Two LEDs have to shine through the face of a toy robot, behind a blue window that completes the curve of its head. Taking the centreline, the floor and the head's mid-plane as datum, the head is 27 mm half wide and 26.5 deep at 196 high, growing to 31.1 and 30 at 226, with a superellipse section of exponent 2.15; the window's pocket runs from 194.9 to 225.9 high, is 50.4 wide at most, and its top edge dips to 217.9 in the middle. The pocket's floor lies 13 mm ahead of the mid-plane, is 1.5 thick and has 2.15 mm holes 16.6 mm each side at 222.2 high and 14.6 each side at 199.4; the LED tips reach 19.1 mm at 15.5 each side and 214 high, a 90 N pull must not remove the window, and the yearly need is 100,000.

I mould it in the clear grade of ABS, tinted blue, so that light passes and no coating is needed. The outside is the head's own surface, cut to the pocket's outline with a small gap. The inside follows it 1.3 mm behind, so the tint looks even between the posts and the LED tips stay several millimetres clear.

The skin stands well above the pocket's floor, so it needs legs. Four posts, 3.2 mm thick at the floor, set its height. Each continues as a 2 mm peg through the floor and is staked behind it, where nobody sees the head. Four shanks give 12.6 mm², so 90 N shared evenly is about 7 MPa. A pull at an upper corner falls almost wholly on one peg: 90 N on 3.14 mm² is 29 MPa, still under the 40 or so at which this plastic yields. The posts stand near the upper and lower edges, clear of the LEDs. Each is 3.4 mm thick where it meets the 1.3 mm skin, so it shows as a darker dot and leaves a sink mark in the face; high packing pressure keeps the sink shallow but can't remove it, since the skin freezes before the post and then feeds it no more. All run along the pull, and the outline tapers the same way, so a plain two-part mould makes it. That goes for the pegs as moulded: plain, 2 mm thick and standing 2.05 mm out behind the floor. The program draws them as staked, with heads that would be undercuts, so the mould must not be cut from that solid.

The part in build123d (millimetres):

```python
"""Visor, with its pegs drawn as staked.

x runs across from the centreline, y up from the floor, and z forward from the head's mid-plane, which is the seam between its halves.
"""

from functools import cache
from math import atan2, ceil, cos, dist, hypot, pi, radians, sin, tan
from build123d import *

WALL = 1.5
DRAFT, PIN_DRAFT, RIB_DRAFT = 1.5, 0.8, 0.6
BEYOND = 62  # a depth outside every shell
LEGS = (
    ((19, 54.9, 34.5, 46.5), (28, 54.7, 34.5, 46), (33, 53.2, 34.5, 44.5), (40, 50.2, 34.3, 42), (47, 47.9, 34, 39.5), (56, 46.2, 33.3, 37), (69.5, 44.5, 32, 34.5)),
    ((71.3, 42, 30.3, 32.5), (86, 37.7, 28.8, 29.5)),
    ((86.8, 34.9, 26.6, 27.3), (102, 33, 25.4, 25.8)),
)
APRON = (((38, 36, 35.8, 26), (70, 37, 33.6, 27.5), (97, 36.4, 30.8, 28.8), (102, 36.2, 30.3, 28.6), (105.6, 35.4, 29.4, 28)),)
TORSO = (((100, 33.3, 27, 26), (106, 34.4, 28, 26.5), (113, 36.8, 30, 27.3), (120, 38.6, 31.6, 28), (128, 42.6, 33, 28.5), (136, 46.4, 34.2, 28.8),
          (143, 48.5, 34.8, 29), (151, 47.3, 35, 29), (160, 45.7, 34.2, 28.8), (167, 44.4, 31.3, 27.8), (172, 43.4, 26, 24.5), (175.5, 42, 18.5, 18),
          (177.6, 38.5, 10, 10), (178.3, 32, 3, 3)),)
HEAD = (((183, 22.3, 22.6, 20.8), (196, 27, 26.5, 26), (207, 30, 28.6, 29), (226, 31.1, 30, 31), (240, 31.3, 30, 31), (246.5, 30.6, 28.6, 29.5),
         (251, 28.8, 26.2, 27), (255, 24.8, 21.8, 22.5), (258, 18, 15, 15.5), (259.5, 9.5, 8, 8), (260, 2.5, 2, 2)),)
FULLNESS = {LEGS: (2.35, 3), APRON: (2.35, 3), TORSO: (2.75, 3.3), HEAD: (2.15, 2.3)}
VISOR = ((0, 194.9), (12.6, 194.9, 2), (19.2, 199.4, 4), (24, 206.3, 2), (25.2, 225.9, 0.8), (8.7, 225.5, 0.8), (0, 217.9, 0.8))
VISOR_THICK = 1.3
VISOR_FLOOR = 13
VISOR_PEGS = ((16.6, 222.2), (14.6, 199.4))
PEG_D = 2
STAKE_D = 3.2
STAKE_HIGH = 0.8


def side(table, rear=False):
    """The rows of the front or the rear half of a symmetric body."""
    return tuple(tuple((r[0], -r[1], r[1], r[2 + rear], FULLNESS[table][rear]) for r in run) for run in table)


def eased(run):
    """Rows at even steps on a curve that passes through the given ones and never overshoots them."""
    if len(run) == 2:
        return list(run)
    spans = list(zip(run, run[1:]))
    steps = [hypot(b[0] - a[0], max(abs(v - u) for u, v in zip(a[1:4], b[1:4]))) for a, b in spans]
    rates = [[(v - u) / h for u, v in zip(a, b)] for (a, b), h in zip(spans, steps)]
    slopes = [rates[0], *([2 * p * q / (p + q) if p * q > 0 else 0 for p, q in zip(a, b)] for a, b in zip(rates, rates[1:])), rates[-1]]
    rows, count = [], max(round(sum(steps) / 4), 6)
    for i in range(count + 1):
        s, k = i * sum(steps) / count, 0
        while k < len(steps) - 1 and s > steps[k]:
            s, k = s - steps[k], k + 1
        t, h = s / steps[k], steps[k]
        rows.append(tuple((1 + 2 * t) * (1 - t) ** 2 * a + t * (1 - t) ** 2 * h * p + t * t * (3 - 2 * t) * b + t * t * (t - 1) * h * q
                          for a, b, p, q in zip(run[k], run[k + 1], slopes[k], slopes[k + 1])))
    return rows


@cache
def laid(runs, grow):
    """The runs of rows of a body whose whole surface is moved out by grow."""
    runs = [eased(run) for run in runs]
    chain = [row for run in runs for row in run]
    leans = [pi / 2, *(atan2(b[3] - a[3], b[0] - a[0]) for a, b in zip(chain, chain[1:])), -pi / 2]
    shifts = [-grow * (sin(a) + sin(b)) / (1 + cos(a - b)) for a, b in zip(leans, leans[1:])]
    shifts[0], shifts[-1] = -grow, grow
    moved = []
    for run in runs:
        rows = []
        for k, row in enumerate(run):
            a, b, shift = run[max(k - 1, 0)], run[min(k + 1, len(run) - 1)], shifts.pop(0)
            rates = [(v - u) / (b[0] - a[0]) for u, v in zip(a[1:4], b[1:4])]
            rows.append((row[0] + shift, *(v + shift * r + way * grow * hypot(1, r) for v, r, way in zip(row[1:4], rates, (-1, 1, 1))), row[4]))
        moved.append([r for r in rows if r[2] - r[1] > 1 and r[3] > 0.5 and (r in (rows[0], rows[-1]) or rows[0][0] < r[0] < rows[-1][0])])
    return moved


def arch(y, x0, x1, high, full, lean):
    """A section over the seam, drafted at its feet. full: 2 is half an ellipse, 4 nearly square."""
    k, mid = (8 * 2 ** (-1 / full) - 4) / 3, (x0 + x1) / 2
    half, slope = (x1 - x0) / 2, k * high * tan(radians(DRAFT))
    poles = [(-half, 0), (slope - half, k * high), (-k * half, high), (k * half, high), (half - slope, k * high), (half, 0)]
    return Edge.make_bspline([(mid + x, y + lean * z, z) for x, z in poles], [0, 0, 0, 0, 1, 1, 2, 2, 2, 2], 3)


@cache
def hull(runs, grow=0.0):
    """Half a body, lofted along y through its rows and standing on the seam. Both ends have draft."""
    runs = laid(runs, grow)
    low, top = runs[0][0][0], runs[-1][-1][0]
    arches = [[arch(*row, tan(radians(0.7)) * (low + top - 2 * row[0]) / (top - low)) for row in run] for run in runs]
    steps = [[a[-1], b[0]] for a, b in zip(arches, arches[1:])]
    skins = [Shell.make_loft([Wire([edge]) for edge in run], ruled=len(run) == 2).face() for run in arches + steps]
    ends = [arches[0][0], arches[-1][-1]]
    feet = [Edge.make_line(end @ 0, end @ 1) for end in ends]
    rim = [edge for skin in skins for edge in skin.edges() if abs((edge @ 0.5).Z) < 1e-4]
    return Solid(Shell([*skins, *(Face(Wire(pair)) for pair in zip(ends, feet)), Face(Wire(rim + feet))]))


def whole(outline):
    """The corners of an outline, anticlockwise, with its mirrored half if it starts and ends on x = 0."""
    corners = [(*corner, 1.2)[:3] for corner in outline]
    if corners[0][0] == corners[-1][0] == 0:
        corners += [(-x, y, size) for x, y, size in corners[-2:0:-1]]
    return corners


def inset(outline, by):
    """The outline moved inward."""
    corners, moved = whole(outline), []
    for a, b, c in zip(corners[-1:] + corners, corners, corners[1:] + corners[:1]):
        p, q = atan2(b[1] - a[1], b[0] - a[0]), atan2(c[1] - b[1], c[0] - b[0])
        mitre = by / (1 + cos(p - q))
        moved.append((b[0] - mitre * (sin(p) + sin(q)), b[1] + mitre * (cos(p) + cos(q)), max(b[2] - by * sin(q - p), 0.3)))
    return moved


def ring(outline, by, z):
    """The poles of the outline's sides and round corners, moved inward, at a height z or z(x, y)."""
    drawn, corners, curves = whole(outline), inset(outline, by), []
    height = z if callable(z) else lambda x, y: z
    between = lambda a, b, t: (a[0] + (b[0] - a[0]) * t, a[1] + (b[1] - a[1]) * t)
    lifted = lambda point: Vector(*point, height(*point))
    share = lambda a, b: min(a[2] / dist(a[:2], b[:2]), 0.45)
    for k, (a, b, c) in enumerate(zip(corners, corners[1:] + corners, corners[2:] + corners)):
        first, last = share(a, b), 1 - share(b, a)
        count = ceil(dist(drawn[k][:2], drawn[(k + 1) % len(drawn)][:2]) / 24)
        for i in range(count):
            p, q, r, s = (lifted(between(a, b, first + (last - first) * (i + j / 3) / count)) for j in range(4))
            curves.append([p, (q * 18 - p * 5 - r * 9 + s * 2) / 6, (r * 18 - s * 5 - q * 9 + p * 2) / 6, s])
        curves.append([s, lifted(b[:2]), lifted(between(b, c, share(b, c)))])
    return curves


def skinned(*bands):
    """A solid of bands, each ruled between two rings or curved through three; the first and the last ring are flat."""
    walls = [Face.make_bezier_surface(poles) for band in bands for poles in zip(*band)]
    caps = [Face(Wire([Edge.make_bezier(*poles) for poles in curves])) for curves in (bands[0][0], bands[-1][-1])]
    return Solid(Shell(walls + caps))


def stack(outline, *levels):
    """A solid ruled through rings of (inset, height)."""
    rings = [ring(outline, *level) for level in levels]
    return skinned(*zip(rings, rings[1:]))


def pairs(*points):
    return [(way * x, *rest) for x, *rest in points for way in (1, -1)]


def post(x, y, tip, root, d, lean=RIB_DRAFT):
    """A round post or hole, d across at its tip and wider toward its root."""
    plane, high = Plane((x, y, tip), z_dir=(0, 0, root - tip)), abs(root - tip)
    return Solid.make_cone(d / 2, d / 2 + high * tan(radians(lean)), high, plane) if lean else Solid.make_cylinder(d / 2, high, plane)


def pin(x, y, start, end, d):
    return post(x, y, start, end, d, 0)


def peg(x, y, seat, root, staked):
    """A peg with its head as staked, or the longer plain peg that leaves the mould."""
    end = pin(x, y, seat - STAKE_HIGH, seat, STAKE_D) if staked else pin(x, y, seat - STAKE_HIGH * (STAKE_D / PEG_D) ** 2, seat, PEG_D)
    return post(x, y, seat, root, PEG_D, PIN_DRAFT).fuse(end)


def legs_on(floor, places, staked):
    """The posts on which a clear piece stands, each with a peg through the floor."""
    return [post(x, y, floor, BEYOND, PEG_D + 1.2).fuse(peg(x, y, floor - WALL, floor + 1, staked)) for x, y in places]


def hollowed(outside, inside):
    """A moulding: what the cavity forms, less what the core forms."""
    with BuildPart() as part:
        add(outside)
        add(inside, mode=Mode.SUBTRACT)
    return part.part


@cache
def visor_form(staked=True):
    head = side(HEAD)
    with BuildPart() as inside:
        add(hull(head, -VISOR_THICK))
        add(legs_on(VISOR_FLOOR, pairs(*VISOR_PEGS), staked), mode=Mode.SUBTRACT)
    return hull(head) & stack(VISOR, (0.05, 1), (0.45, 38)), inside.part


result = hollowed(*visor_form())
```
